Please design the body of an overhead fibre cross junction, open on top, joining four ducts at 90 degrees in one plane. 20,000 a year.

Take heights from the duct's inside floor. The duct is 120 mm wide there and 100 deep, with 3 mm walls leaning out 1 degree and 7.5 mm inside floor corners. Its outside rails are 25 wide with 2 mm corners and stand 14 off: one each side centred at height 75, and two below, 28 either side of centre. M5 T-bolts slide in them, tightened by hand.

Cords of 2 mm lie in the channel, 50 N in all; floor sag is limited to 1 mm. They may not bend below 40 mm radius or touch the ducts' sawn ends. A separate clip-on cover will be designed to suit.

Indoors, halogen-free, UL 94 V-0, yellow. Stay within 400 x 400 x 135 mm and 1 kg.

Sawn duct ends decide the joint. At each port the 3 mm trough continues as a tongue that covers the duct's last 33.5 mm, while a sleeve surrounds it outside. The gap between them is 4.0 mm at the stop, leaving 0.5 mm a side round the upright walls. An 8 degree ramp thins the tongue to a 0.5 mm nose, though a step of 1.1 mm remains at the floor.

Lugs enclose the rails with 0.3 mm of play on each side of their width. Their 5.5 mm slots open outward, so bolts slide in with the duct.

Corner walls have a 58 mm radius at the floor and, because they lean, 56 near the rim. Ribs 7 mm deep stiffen the 3 mm floor. A ledge 14 mm below the rim seats the cover, with a window and catch bar at each corner.

It is injection moulded in yellow, halogen-free V-0 PC-ABS. Four slides form the sockets, which therefore taper by 0.5 degree. The gate sits under the floor, away from the cords, on a pad that allows its stub to be drilled off.

The part in build123d (millimetres):

```python
"""Body. Z = 0 is the underside of the bottom lugs; the duct's inside floor lies at Z = 20."""

from math import cos, isclose, radians, sqrt, tan
from build123d import *

DUCT_W, DUCT_H, DUCT_WALL = 120, 100, 3  # the width is that of its floor
RAIL_W, RAIL_H = 25, 14
SIDE_RAIL_UP, BOTTOM_RAIL_X = 75, 28  # from the middle of its floor
SPAN, WALL = 360, 3
FLOOR_R = 4  # blend of the floor into the walls
BEND_R = 58  # corner walls at the floor, 56 at the rim; fibre cords must keep 40
EDGE_R = 1  # rim, and roots of the ledges, lugs and tongues
ROOT_R = 0.7  # at the roots of ribs
LEAN, DRAFT = 1, 0.5  # degrees: the walls lean, ribs and sockets have draft
LEDGE_DROP, LEDGE_OUT, LEDGE_R = 14, 80, 28
SKIRT_H = 6
WINDOW_W, WINDOW_L, WINDOW_BACK = 16, 11, 3.5
CATCH_W, CATCH_H = 18, 8.5
LEDGE_T, CATCH_T = 2, 3  # the ledge is hollow behind its skirt and bar
SOCKET_DEPTH, SOCKET_R = 35, 2  # to the stop, and in the lugs' corners
PLAY, RAIL_PLAY = 0.5, 0.3  # a side, at the stop; the draft adds 0.3 at the mouth
LEAD_IN = 1.2  # chamfer round the mouth
NOSE_BACK = 1.5  # the lead-in centres the duct before it reaches the tongue
NOSE_T, NOSE_R, RAMP = 0.5, 0.2, 8  # the tongue runs out in a ramp of so many degrees, which cords ride up
COLLAR_R, LUG_R, LIP_H = 28, 3, 4
LUG_TRIM = 0.2  # taken off the lugs' faces, flush with the ribs
SLOT_W = 5.5  # ISO 273 medium clearance for the duct's M5 T-bolts
SLOT_L, SLOT_FLARE, SLOT_LEAD = 25, 2, 1
RIB_TIP = 1  # under the floor; with their draft they stay thinner than the wall up to the ledge
FLANGE_Y, COLLAR_RIB_Y, WALL_RIB_Y = 143.5, 162.5, 128
WALL_RIB_LEAN, WALL_RIB_R = 4, 20  # like the other two it runs on under the floor
GRID_T, GRID_H, GRID_PITCH = 1.5, 7, 56  # floor ribs
BORDER_OUT = 51  # from a port's axis to the floor rib that runs along the foot of each corner wall
PAD_D, PAD_H = 10, 2  # gate pad, deeper than the drill's point
DIMPLE_D, DRILL_POINT = 6, 118  # where the sprue's stub is drilled off
MOUTH = SPAN / 2
NOSE = MOUTH - NOSE_BACK
WIDTH = DUCT_W - 2 * (PLAY + WALL)  # the channel, inside the tongues
DUCT_FLOOR = WALL + RAIL_H + DUCT_WALL  # with its rails bolted down in the bottom lugs
RIM = DUCT_FLOOR + DUCT_H
UNDERSIDE = DUCT_FLOOR + RAIL_PLAY
FLOOR = UNDERSIDE + WALL
GATE = UNDERSIDE - PAD_H
LEDGE = RIM - LEDGE_DROP  # the mould parts here
BEND_CENTRE = WIDTH / 2 + BEND_R
GROOVE = WALL + DUCT_WALL + 2 * PLAY  # this and the next three lie so far outside the channel
SLEEVE = GROOVE + WALL
POCKET = GROOVE - PLAY + RAIL_H + RAIL_PLAY
COLLAR = POCKET + WALL
POCKET_W = RAIL_W + 2 * RAIL_PLAY
LUG_W = POCKET_W + 2 * WALL
SIDE_LUG_Z = DUCT_FLOOR + SIDE_RAIL_UP
LUG_TOP = SIDE_LUG_Z + LUG_W / 2
UP, DOWN, INWARD = (0, 0, 1), (0, 0, -1), (0, 1, 0)
ON_BASE = (Align.CENTER, Align.MIN)
STANDING = (Align.CENTER, Align.CENTER, Align.MIN)


def run(height, angle):
    return height * tan(radians(angle))


def half_width(z, out):
    """From a port's axis to the face that lies `out` outside the channel, at height z."""
    return WIDTH / 2 + out / cos(radians(LEAN)) + run(z - DUCT_FLOOR, LEAN)


def reach_of(shape):
    """How far along a port's axis its centre lies."""
    return max(abs(shape.center().X), abs(shape.center().Y))


def sharp_corners(section, below):
    blended = section.edges().filter_by(GeomType.CIRCLE).vertices()
    return [v for v in section.vertices() - blended if v.Y < below]


def tapered(sketch, origin, way, depth, angle=LEAN):
    """The sketch, set at origin and extruded along `way`, narrowing by the angle."""
    with BuildPart() as solid:
        extrude(sketch, depth)
        draft(solid.faces().filter_by(Axis.Z, reverse=True), Plane.XY, angle)
    return Plane(origin, (-1, 0, 0), way) * solid.part


def bar(width, length, x, top, depth, angle=LEAN):
    """A drafted bar that hangs from the height `top`."""
    with BuildSketch() as root:
        Rectangle(width, length)
    return tapered(root.sketch, (x, 0, top), DOWN, depth, angle)


def plan(half, reach, centre=BEND_CENTRE):
    """A cross with arms 2 * half wide, its corners rounded about (centre, centre)."""
    with BuildSketch() as cross:
        Rectangle(2 * reach, 2 * half)
        Rectangle(2 * half, 2 * reach)
        fillet(cross.vertices().sort_by_distance((0, 0))[:4], centre - half)
    return cross.sketch


def trough(out, top, reach):
    """The channel as a solid, grown by `out`."""
    with BuildPart() as solid:
        add(tapered(plan(half_width(top, out), reach), (0, 0, top), DOWN, top - FLOOR + out))
        along_walls = solid.faces().sort_by(Axis.Z)[0].edges().sort_by_distance((0, 0))[:-4]
        fillet(along_walls, FLOOR_R + out)
    return solid.part


def u_section(half, top, bottom, radius, lean=LEAN):
    """A filled U, 2 * half wide at its top."""
    with BuildSketch() as section:
        with Locations((0, bottom)):
            Trapezoid(2 * half, top - bottom, 90 + lean, align=ON_BASE)
        fillet(section.vertices().group_by(Axis.Y)[0], radius)
    return section.sketch


def channel_section(out, top):
    return u_section(half_width(top, out), top, FLOOR - out, FLOOR_R + out)


def flange_section():
    """Outline of the stop flange; the lugs and the collar rib lie flush with it."""
    with BuildSketch() as section:
        add(u_section(half_width(LEDGE, COLLAR), LEDGE, 0, COLLAR_R))
        with Locations((0, LEDGE)):
            Trapezoid(2 * half_width(LEDGE, COLLAR), LEDGE_DROP, 90 - LEAN, align=ON_BASE)
    return section.sketch


def plate(y, foot, top):
    """A plate across the -Y port from which a rib is trimmed: RIB_TIP thick at the height `foot`, drafted both ways from the ledge."""
    thickest = RIB_TIP + 2 * run(LEDGE - foot, DRAFT)
    with BuildPart() as blank:
        with BuildSketch(Plane.YZ):
            with Locations((-y, -WALL)):
                Trapezoid(thickest, LEDGE + WALL, 90 + DRAFT, align=ON_BASE)
            with Locations((-y, LEDGE)):
                Trapezoid(thickest, LEDGE_DROP, 90 - DRAFT, align=ON_BASE)
        extrude(amount=MOUTH, both=True)
        split(bisect_by=Plane.XY.offset(top), keep=Keep.BOTTOM)
    return blank.part


def collar_section():
    """A port's sleeve with its four lugs and its lips, still solid."""
    with BuildSketch() as section:
        with Locations((0, SIDE_LUG_Z - LUG_W / 2)):  # side lugs
            Trapezoid(2 * half_width(LUG_TOP, COLLAR + LUG_TRIM), LUG_W, 90 + LEAN, align=ON_BASE)
        with Locations((-BOTTOM_RAIL_X, -LUG_TRIM), (BOTTOM_RAIL_X, -LUG_TRIM)):  # bottom lugs
            Trapezoid(LUG_W + 2 * run(FLOOR, LEAN), FLOOR, 90 + LEAN, align=ON_BASE)
        feet, _, lug_bottom, lug_top = section.vertices().group_by(Axis.Y)
        fillet(feet + lug_bottom + lug_top, LUG_R)
        add(channel_section(SLEEVE, SIDE_LUG_Z))
        with Locations((0, LUG_TOP)):  # lips
            Trapezoid(2 * half_width(LUG_TOP, SLEEVE), LIP_H, 90 - LEAN, align=ON_BASE)
        fillet(sharp_corners(section, RIM), EDGE_R)
    return section.sketch


def collar():
    """The -Y port's sleeve and lugs, still solid, with their stop flange and collar rib."""
    with BuildPart() as port:
        for side in (Keep.BOTTOM, Keep.TOP):  # of the parting
            with BuildPart():
                extrude(Plane.XZ.offset(FLANGE_Y) * collar_section(), MOUTH - FLANGE_Y)
                add([plate(FLANGE_Y, 0, RIM), plate(COLLAR_RIB_Y, 0, SIDE_LUG_Z)])
                split(bisect_by=Plane.XY.offset(LEDGE), keep=side)
                fillet([e for e in edges() if e.bounding_box().size.Y < WALL and e.is_interior], ROOT_R)
        extrude(Plane.XZ * flange_section(), SPAN, mode=Mode.INTERSECT)
    return port.part


def wall_rib():
    foot = UNDERSIDE - GRID_H
    with BuildPart() as rib:
        add(plate(WALL_RIB_Y, foot, LEDGE - LEDGE_T / 2))
        extrude(Plane.XZ * u_section(LEDGE_OUT, LEDGE, foot, WALL_RIB_R, WALL_RIB_LEAN), SPAN, mode=Mode.INTERSECT)
    return rib.part


def bolt_slot():
    """A round-ended slot along X, open at the origin, with a lead-in."""
    r = SLOT_W / 2
    mouth = r + run(SLOT_L, SLOT_FLARE)
    with BuildSketch() as outline:
        with BuildLine():
            side = Polyline((r - SLOT_L, r), (-SLOT_LEAD, mouth), (0, mouth + SLOT_LEAD), (0, 0))
            mirror(side, Plane.XZ)
            ThreePointArc((r - SLOT_L, r), (-SLOT_L, 0), (r - SLOT_L, -r))
        make_face()
    return outline.sketch


def socket_section(grown):
    """The inside of the sleeve and the lugs, `grown` beyond its size at the stop."""
    with BuildSketch() as section:
        with Locations((0, SIDE_LUG_Z)):
            Rectangle(SPAN, POCKET_W)
        add(channel_section(POCKET, RIM), mode=Mode.INTERSECT)
        with Locations((-BOTTOM_RAIL_X, WALL), (BOTTOM_RAIL_X, WALL)):
            Rectangle(POCKET_W, FLOOR, align=ON_BASE)
        add(channel_section(GROOVE, RIM + WALL))
        fillet(sharp_corners(section, RIM), SOCKET_R)
        offset(amount=grown, kind=Kind.INTERSECTION)
    return section.sketch


def socket():
    """The room that a duct's end, its rails and their bolts take in the -Y port."""
    flare = run(SOCKET_DEPTH, DRAFT)
    mouth = (0, -MOUTH, 0)
    with BuildPart() as room:
        add(tapered(socket_section(flare) - channel_section(WALL - flare, RIM + 2 * WALL), mouth, INWARD, SOCKET_DEPTH, DRAFT))
        fillet(room.faces().sort_by(Axis.Y)[-1].edges().filter_by_position(Axis.Z, 0, RIM), EDGE_R)
        add(tapered(socket_section(flare + LEAD_IN), mouth, INWARD, NOSE_BACK, 45))
        for side in (-1, 1):
            side_lug = Plane((side * half_width(SIDE_LUG_Z, POCKET), -MOUTH, SIDE_LUG_Z), (0, -1, 0), (1, 0, 0))
            bottom_lug = Plane((side * BOTTOM_RAIL_X, -MOUTH, WALL), (0, -1, 0), UP)
            for lug in (side_lug, bottom_lug):
                extrude(lug * bolt_slot(), 2 * WALL, both=True)
    return room.part


def tongue():
    """The -Y port's tongue up to the rim, still solid and with stock for the socket's cut."""
    with BuildPart() as stock:
        extrude(Plane.XZ.offset(FLANGE_Y) * channel_section((WALL + GROOVE) / 2, RIM), MOUTH - FLANGE_Y)
    return stock.part


def ramp():
    """The -Y port's funnel, which thins the tongue from the channel's side to its nose."""
    rise = WALL - run(SOCKET_DEPTH - NOSE_BACK, DRAFT) - NOSE_T
    return tapered(channel_section(rise, RIM + 2 * WALL), (0, -NOSE, 0), INWARD, SOCKET_DEPTH, RAMP)


def floor_ribs():
    """A border along the corner walls, from wall rib to wall rib, and the grid inside it."""
    top = (0, 0, UNDERSIDE)
    outline = tapered(plan(BORDER_OUT, WALL_RIB_Y), top, DOWN, GRID_H)
    with BuildPart() as ribs:
        with PolarLocations(GRID_PITCH / 2, 4):
            add([bar(GRID_T, SPAN, x, UNDERSIDE, GRID_H) for x in (0, GRID_PITCH)])
        add(outline, mode=Mode.INTERSECT)
        add(outline - tapered(plan(BORDER_OUT - GRID_T, MOUTH), top, DOWN, GRID_H, -LEAN))
    return ribs.part


def ledges(reach):
    """The shelf round the four corner walls, hollow behind its skirt, with the windows and catch bars."""
    centre = LEDGE_OUT + LEDGE_R
    window_edge = centre * sqrt(2) - LEDGE_R - WINDOW_BACK  # along the diagonal
    with BuildPart() as shelf:
        add(tapered(plan(LEDGE_OUT, reach, centre), (0, 0, LEDGE), DOWN, SKIRT_H))
        add(tapered(plan(LEDGE_OUT - LEDGE_T, MOUTH, centre), (0, 0, LEDGE - SKIRT_H), UP, SKIRT_H - LEDGE_T), mode=Mode.SUBTRACT)
        with PolarLocations(window_edge, 4, 45):
            add(bar(CATCH_T, CATCH_W, CATCH_T / 2, LEDGE, CATCH_H))
            add(bar(WINDOW_L, WINDOW_W, -WINDOW_L / 2, LEDGE, LEDGE_T, -LEAN), mode=Mode.SUBTRACT)  # wider below, where its steel leaves
    return shelf.part


degated = True

with BuildPart() as body:
    # Floor and corner walls, still solid, and the ledges with their roots rounded
    add(trough(WALL, LEDGE, COLLAR_RIB_Y))
    add(tapered(plan(half_width(LEDGE, WALL), COLLAR_RIB_Y), (0, 0, LEDGE), UP, LEDGE_DROP, DRAFT))
    walls = body.solid()
    add(ledges(COLLAR_RIB_Y))
    roots = [e for e in body.edges() if e.center().Z > SIDE_LUG_Z and walls.is_inside(e.center()) and e.is_interior]
    fillet(roots, EDGE_R)

    # Ribs and collars, their roots rounded on the trough
    add(floor_ribs())
    with PolarLocations(0, 4):
        add([wall_rib(), collar()])
    fillet([e for e in body.edges() if reach_of(e) < FLANGE_Y and e.center().Z < SIDE_LUG_Z and e.is_interior], ROOT_R)

    # Tongues and sockets
    with PolarLocations(0, 4):
        add(tongue())
        add(socket(), mode=Mode.SUBTRACT)

    # The channel, rounded at the rim, with a ramp and a rounded nose at each port, so that no sharp edge meets a cord
    add(trough(0, RIM + WALL, SPAN), mode=Mode.SUBTRACT)
    fillet(body.edges(Select.NEW).group_by(Axis.Z)[-1], EDGE_R)
    with PolarLocations(0, 4):
        add(ramp(), mode=Mode.SUBTRACT)
    noses = [f for f in body.faces() if isclose(reach_of(f), NOSE)]
    fillet([e for f in noses for e in f.edges() if e.length > WALL], NOSE_R)

    # Gate pad
    with Locations((0, 0, GATE)):
        Cone(PAD_D / 2, PAD_D / 2 + PAD_H, PAD_H, align=STANDING)
        if degated:
            Cone(DIMPLE_D / 2, 0, run(DIMPLE_D / 2, 90 - DRILL_POINT / 2), align=STANDING, mode=Mode.SUBTRACT)

result = body.part
```
